If an electric cylinder loses control, its rod runs into an end stop inside the rotor. We want a soft piece behind each stop, front and rear, to catch the rotor's spin: about 13 J at full speed.

Each piece lies in a round steel well, 27 mm across. From the well's floor to the loose steel washer that the rod strikes there are 7.5 mm. The piece must fill that length without rattle and may give up to 3 mm more. The front one has the 18 mm push rod passing through it, which may never rub. Well, washer and piece turn together. There is lithium grease about, and the machine stands in up to 65 °C. Two per cylinder, 1,000 a year.

A narrow ring has to take kilonewtons here, so I choose polyurethane of 55 Shore D. At 1,000 a year it is turned from tube, with no mould to pay for.

The ring is 26.8 mm outside, 0.1 mm a side under the well, and 8 mm long. Fitted into 7.5 mm, it is pressed by 0.5 mm and can't rattle.

Polyurethane keeps its volume, so the bore must leave room for the bulge. Pressed 2 mm further, to 5.5 mm, the ring fills the well and its 22 mm bore closes to about 19.7 mm. That still clears the 18 mm rod.

The section is 184 mm². I estimate that the rotor's spin presses it those 2 mm with about 4 kN, or 22 MPa, while friction in screw and washer takes most of the energy. That estimate needs a test.

The part in FreeCAD (millimetres):

```python
"""Small buffer. At its free length."""

import FreeCAD as App
import Part
from FreeCAD import Vector

# roller screw, by pitch diameters
screw_d = 15
roller_d = 5
# End stops. A rotor that coasts in at full speed (13 J) presses its buffer 2 further, with 4 kN.
# The rod slides on a coated washer, so that 1 to 2 N m free it again, under the motor's peak.
buffer = (22, 8)  # bore and free length, 55 Shore D
BUFFER_PLAY = 0.2

nut_id = screw_d + 2 * roller_d
well_d = nut_id + 2  # for a buffer and its washer

outside = Part.makeCylinder((well_d - BUFFER_PLAY) / 2, buffer[1])
bore = Part.makeCylinder(buffer[0] / 2, buffer[1] + 2, Vector(0, 0, -1))

result = outside.cut(bore)
Part.show(result)
```
